- Keeps one blade fuse in the lift-off front carrier of a fuse switch, and frees it at a finger's push, without tools.
- Datum: end face and centre of a 6 mm round boss on the carrier. The boss has a 2.4 mm pilot hole for a 2.9 x 9.5 mm tapping screw. Up runs along the fuse, back toward it.
- The fuse slides down until its lower lug rests 33.5 mm up. Lugs are 2.5 to 4 mm thick and 20 mm wide. Their heads begin 3.2 mm behind the datum, or 2.2 mm on the tallest.
- From 30 mm up, a contact strip 12 mm wide fills the centre line. Spring legs stand 26 mm apart around it.
- A 4 mm round carrier stop sits 20 mm up, 1.8 mm in front of the datum.
- With the switch shut, there is room to 22 mm behind the datum.
- Load: a 0.9 kg fuse, 9 N with the carrier upside down.
- Lugs are live at 690 V when shut; each fuse gives off 48 W.
- 60,000 a year.

The catch has to spring, insulate and stand the fuse's warmth, so I mould it in one piece from flame-retardant PA6-GF30. Its own arm is the spring, 7.2 x 2 mm, held on the boss by one screw.

The arm ends in a fork with a 12.8 mm gap, which clears the contact strip by 0.4 mm a side. Each prong has a tooth with two steps, one for 2.5 mm lugs and one for 4 mm, both with 0.3 mm of play. The steps stand square to the lug's path, so the fuse's weight cannot wedge them off. A ramp above lets the lug push past. The tallest lug lifts the teeth 3 mm, which strains the arm about 1.5 x 2 x 3 / 35² = 0.7%.

The button is a 14 mm wide rib reaching 19 mm back to the finger. Pressed to the stop's far edge it lifts the teeth at least 1.8 x 35 / 19 = 3.3 mm. The root then sees about 1.5%, so repeated pressing must be tested.

All features lie along one pull, so the mould needs no slides.

The part in FreeCAD (millimetres):

```python
"""Release catch, drawn where it sits in the switch.

The brief's datum is at X 0, Y 71, Z 111.2; up is +Y and back is -Z.
"""

import math

import FreeCAD as App
import Part
from FreeCAD import Vector

WALL, DRAFT, PLAY = 2.5, 0.5, 0.3
MID = 138
SIDES = (-1, 1)
BLADE_Z = 38
LUG_GAP = 62
LUG_T = 2.5
LUG_H = 10
LUG_Z, LUG_ROOM = BLADE_Z + 60, (4.3, 11.2)  # room for a lug up to 4 thick and 11 high, with play
LUGS = [MID + s * (LUG_GAP + LUG_T) / 2 for s in SIDES]
TAP_W = 12
CATCH_Y = 71
CATCH_Z = LUG_Z + LUG_ROOM[1]
CATCH_T = 2
BUTTON_Y = 91


def span(x0, x1, y0, y1):
    """A rectangle between its edges, as thick as the catch."""
    return Part.makeBox(x1 - x0, y1 - y0, CATCH_T, Vector(x0, y0, CATCH_Z))


def pad(x0, x1, y0, y1, z0, z1, draft=DRAFT):
    """A rectangular rib, narrowing by the draft from z0 down to z1."""
    height = z0 - z1
    inset = height * math.tan(math.radians(draft))
    # The wedge narrows along +y, which is then turned to -z
    rib = Part.makeWedge(x0, 0, y0, y0 + inset, x0 + inset,
                         x1, height, y1, y1 - inset, x1 - inset)
    rib.Placement = App.Placement(Vector(0, 0, z0), App.Rotation(Vector(1, 0, 0), -90))
    return rib


def rail(x, corners, width):
    """A section in y and z, extruded to both sides of x."""
    points = [Vector(x - width / 2, y, z) for y, z in corners]
    outline = Part.makePolygon(points + points[:1])
    return Part.Face(outline).extrude(Vector(width, 0, 0))


# The teeth stand above the lower lug, with a step for thin lugs and one for thick; pushing the button lifts them off it
lug, face, tip = LUGS[0] - LUG_T / 2 + LUG_ROOM[0], CATCH_Z + CATCH_T, LUG_Z + LUG_H - 2
inner, prong, thin = TAP_W / 2 + 0.4, 3, LUGS[0] + LUG_T / 2 + PLAY

catch = span(-3.6, 3.6, CATCH_Y - 3.4, BUTTON_Y)
catch = catch.fuse(span(-inner - prong, inner + prong, BUTTON_Y - 1, lug + 5))
catch = catch.cut(span(-inner, inner, 100, lug + 5))
catch = catch.cut(Part.makeCylinder(1.6, CATCH_T, Vector(0, CATCH_Y, CATCH_Z)))

button = pad(-7, 7, BUTTON_Y, BUTTON_Y + WALL, CATCH_Z, 90)
tooth = [(thin, face), (thin, tip + 1), (lug, tip + 1), (lug, tip), (lug + 0.6, tip), (lug + 5, CATCH_Z), (lug + 5, face)]
teeth = [rail(s * (inner + prong / 2), tooth, prong) for s in SIDES]
catch = catch.multiFuse([button] + teeth).removeSplitter()

result = catch
Part.show(result)
```
